- Sits on the axle of a small wheel, between its bearing and the frame's leg, four to a bike.
- Datum: the outer face of the bearing, a 608 (8 x 22 x 7 mm). Only its inner ring, about 12 mm across, may be touched; the rest turns.
- Leg: flat steel face 8 mm from the datum.
- Axle: M8 bolt, tightened to 12 N m, which squeezes this part with about 7.5 kN.
- Hub cap: turns with the wheel. It has a 17 mm hole and lies between 4 and 6 mm from the datum.
- When the wheel is out of the bike, this part must not fall out of it. It is laid in before the cap goes on.
- Splash water. 240,000 a year.

Three diameters solve it. A spigot of 11 mm, 1.5 mm long, touches only the inner ring. A 19 mm flange lies behind the cap's 17 mm hole and keeps the part in a loose wheel. A 16 mm collar passes through that hole with 0.5 mm all round and meets the leg at 8 mm.

The flange is 1.7 mm thick, so it ends 3.2 mm from the datum and runs 0.8 mm clear of the cap. On its other side 1.5 mm separates it from the bearing's outer ring.

At 240,000 a year this is cold-headed in C10C steel and zinc plated, which wastes almost nothing compared with turning. The flange sits where the dies part, and there is no undercut. The 8.4 mm bore is punched.

The spigot's rounded end face has 33 mm², so the bolt presses it with about 230 MPa. That is high for so soft a steel before cold working, and it should be checked on first samples.

The model, in CadQuery:

```python
"""Outer spacer. Its spigot touches only the bearing's inner ring; its flange is wider than the hub cap's hole, so it stays in a wheel that is taken out."""

import cadquery as cq

FLAT_X = 42
AXLE_HOLE = 8.4
BEARING_W = 7
BEARING_X = 27
SPACER_D = 11
COLLAR_D = 16
SPIGOT_L = 1.5
SPACER_FLANGE_D, SPACER_FLANGE_T = 19, 1.7  # behind the hub cap
SPACER_L = FLAT_X - BEARING_X - BEARING_W

flange, back = SPACER_FLANGE_D / 2, SPIGOT_L + SPACER_FLANGE_T

# spigot, flange and collar
body = (
    cq.Workplane("XY")
    .circle(SPACER_D / 2).extrude(SPIGOT_L)
    .faces(">Z").workplane().circle(flange).extrude(SPACER_FLANGE_T)
    .faces(">Z").workplane().circle(COLLAR_D / 2).extrude(SPACER_L - back)
)

# inner corners on both sides of the flange
body = (
    body.edges("%CIRCLE")
    .filter(lambda e: e.radius() < flange - 0.1 and 0.1 < e.Center().z < SPACER_L - 0.1)
    .fillet(0.3)
)

# flange rim, then the two ends
body = body.edges(cq.selectors.RadiusNthSelector(-1)).fillet(0.5)
body = body.faces("<Z").edges().fillet(0.2)
body = body.faces(">Z").edges().fillet(0.5)

result = body.faces(">Z").workplane().hole(AXLE_HOLE)
```
